A drum's lid is two half discs that meet along the x axis round a 310 mm tower plate, and this part supports their inner edges, 156.2 mm from the axis, and their seam out to a fixed rim of 494 mm bore. It hangs under the tower plate on four M12 sockets at a radius of 137.5 mm, on the x and y axes, with 2 mm washers between and 18 mm nuts below; M4 lid screws come down at (±84, ±145.5) and (±207, ±14), and a foam seal lies on it under each slit. Tower pillars, 16 mm thick, pass at (±95, ±95), and of a 200 N palm on the lid about 110 N can land near one inner screw; one per robot makes 200 a year.

The slits to be backed form a circle and a line, so the part is a ring with two arms, laser-cut from 5 mm 5052 in one piece.

The ring runs from 292 to 330 mm diameter. Its bore passes the pillars with 3.6 mm to spare. Treated as a beam built in at two sockets, 244 mm apart along the arc, it sees 110 N a third of the way along: about 4 N m on 19 x 5 mm, or 50 MPa.

The arms are 48 mm wide, for a screw on each side of the seam. They end 1.2 mm short of the rim, so the ledge drops in with the tower.

Lugs 30 mm wide reach inward round the sockets and give the nuts a full seat. Smaller lugs carry the inner lid screws. Those holes take clinch nuts from below, so each screw draws its nut into the sheet.

CAD program (build123d, mm):

```python
"""Lid ledge."""

from math import cos, radians, sin
from build123d import *

REAR = 90
CLINCH = {4: (5.4, 7.9, 2), 5: (6.4, 8.7, 2), 6: (8.7, 11, 4)}  # self-clinching nuts: shank, body, height


def polar(r, bearing):
    return r * cos(radians(bearing)), r * sin(radians(bearing))


def grid(dx, dy, at=(0, 0)):
    """Corners of a hole pattern; a pitch of 0 gives a pair."""
    return [(at[0] + x, at[1] + y) for x in sorted({-dx / 2, dx / 2}) for y in sorted({-dy / 2, dy / 2})]


def about(middle, *offsets):
    return [middle + s * a for a in offsets for s in (-1, 1)]


def turned(points, bearing, r=0):
    """Points of a piece that stands at radius r, with its x outward."""
    return [tuple(Vector(x + r, y).rotate(Axis.Z, bearing))[:2] for x, y in points]


LID_GAP = 1.2  # between each arm's end and the rim
DRUM_D = 524
LEDGE_T = 5
DRUM_RIM_BORE, LEDGE_D, LEDGE_BORE, SPOKE_W, LUG_W, ROD_LUG_W = 494, 330, 292, 48, 18, 30
RIM_SCREW_R, RIM_BEARINGS = 240, about(REAR, 53) + [REAR]
RIM_SCREWS = [polar(RIM_SCREW_R, a) for a in RIM_BEARINGS]
LEDGE_SCREWS = [polar(168, a) for a in about(REAR, 30)] + grid(414, 0, (0, 14))
RIM_NUTS, LEDGE_NUTS = (half + turned(half, 180) for half in (RIM_SCREWS, LEDGE_SCREWS))
QUARTERS = (0, 90, 180, 270)
ROD_R = 137.5
ROD_SOCKET_D = 12
RODS = [polar(ROD_R, a) for a in QUARTERS]


def holes(points, d):
    """Round holes in the sketch that is being drawn."""
    with Locations(*points):
        Circle(d / 2, mode=Mode.SUBTRACT)


with BuildPart() as ledge:
    with BuildSketch():
        Rectangle(DRUM_D, SPOKE_W)
        Circle(DRUM_RIM_BORE / 2 - LID_GAP, mode=Mode.INTERSECT)
        Circle(LEDGE_D / 2)
        Circle(LEDGE_BORE / 2, mode=Mode.SUBTRACT)
        with Locations(*LEDGE_NUTS):
            Circle(LUG_W / 2)
        with PolarLocations(ROD_R + ROD_LUG_W / 6, len(RODS)):
            SlotCenterToCenter(ROD_LUG_W / 3, ROD_LUG_W)
        holes(RODS, ROD_SOCKET_D + 0.4)
        holes(LEDGE_NUTS, CLINCH[4][0])
    extrude(amount=LEDGE_T)

result = ledge.part
```
